Where a servo's lead leaves the case, something must close the opening round three 1.2 mm wires lying side by side, keep them off its edges and hold them against a tug. The opening is 5.4 mm wide and 2.8 mm high in a wall 1.6 mm thick, split at mid-height by the seam between two case halves that screw together; taking the wall's outer face as datum, there is 1 mm free behind the wall. It sees grease, dust and the heat of the case, which reaches about 75 °C at rated load in a workshop at 25 °C, and 10,000 are used each year.

The seam can do the clamping, so the part needs no fastener, only a soft material. I mould it in NBR, which stands up to grease and bears about 100 °C, round a loose core that forms the way for the wires.

The neck is 5.4 mm wide and 3.2 high. Closing the case squeezes it by 0.4 mm, about an eighth, which seals the opening and presses the rubber onto the wires. The wires share one passage of three overlapping 1.3 mm holes, since at 1.2 mm spacing no wall would remain between them.

Flanges of 6.5 x 3.9 mm stand on both sides of the wall, so a pull either way brings a face against the wall; the wires themselves are held in the rubber by friction. The inner one is 0.8 mm thick and fits the 1 mm behind the wall; the outer is 1.3. Outside, a boot 3.8 mm long tapers from 5.8 x 3.3 to 5 x 2.5 mm, which makes the wires bend gradually.

The part in FreeCAD (millimetres):

```python
"""Grommet. Along y; y = 0 is the outside of the end wall."""

import math

import FreeCAD as App
import Part
from FreeCAD import Vector

CASE_L = 41
BAY_Y1 = 18.9
WIRE_D = 1.2  # 26 AWG
FLANGE_W, FLANGE_H, FLANGE_T, INNER_FLANGE_T = 6.5, 3.9, 1.3, 0.8
NECK_W, NECK_H, NECK_SQUEEZE = 5.4, 2.8, 0.4  # the seam squeezes the neck onto the wires
BOOT_L, BOOT_ROOT, BOOT_TIP = 3.8, (5.8, 3.3), (5, 2.5)


def wire_way(y):
    r = WIRE_D / 2 + 0.05
    x = WIRE_D / 2
    z = math.sqrt(r**2 - x**2)  # where neighbouring circles cross
    end = WIRE_D + r
    points = [(-x, z), (-end, 0), (-x, -z), (0, -r), (x, -z), (end, 0), (x, z), (0, r), (-x, z)]
    p = [Vector(px, y, pz) for px, pz in points]
    return Part.Wire([Part.Arc(p[i], p[i + 1], p[i + 2]).toShape() for i in (0, 2, 4, 6)])


def rounded_rectangle(y, w, h, r):
    edges = []
    x, z = w / 2 - r, h / 2 - r
    corners = [(x, z, 0), (-x, z, 90), (-x, -z, 180), (x, -z, 270)]
    arcs = []
    for cx, cz, start in corners:
        angles = [math.radians(start + a) for a in (0, 45, 90)]
        arcs.append([Vector(cx + r * math.cos(a), y, cz + r * math.sin(a)) for a in angles])
    for i, arc in enumerate(arcs):
        edges.append(Part.Arc(*arc).toShape())
        edges.append(Part.LineSegment(arc[2], arcs[(i + 1) % 4][0]).toShape())
    return Part.Wire(edges)


wall = CASE_L / 2 - BAY_Y1
blocks = []
for y, length, w, h, r in (
    (0, FLANGE_T, FLANGE_W, FLANGE_H, 0.4),
    (-wall, wall, NECK_W, NECK_H + NECK_SQUEEZE, 0.2),
    (-wall - INNER_FLANGE_T, INNER_FLANGE_T, FLANGE_W, FLANGE_H, 0.4),
):
    blocks.append(Part.Face(rounded_rectangle(y, w, h, r)).extrude(Vector(0, length, 0)))

flange = blocks[0]
flange = flange.makeChamfer(0.25, [e for e in flange.Edges if e.CenterOfMass.y > FLANGE_T - 0.01])

boot = Part.makeLoft(
    [rounded_rectangle(y, w, h, 1.1) for y, (w, h) in ((FLANGE_T, BOOT_ROOT), (FLANGE_T + BOOT_L, BOOT_TIP))],
    True,
    False,
)
grommet = flange.multiFuse(blocks[1:] + [boot]).removeSplitter()

wires = Part.Face(wire_way(-2 * BOOT_L)).extrude(Vector(0, 4 * BOOT_L, 0))
grommet = grommet.cut(wires).removeSplitter()

result = grommet
Part.show(result)
```
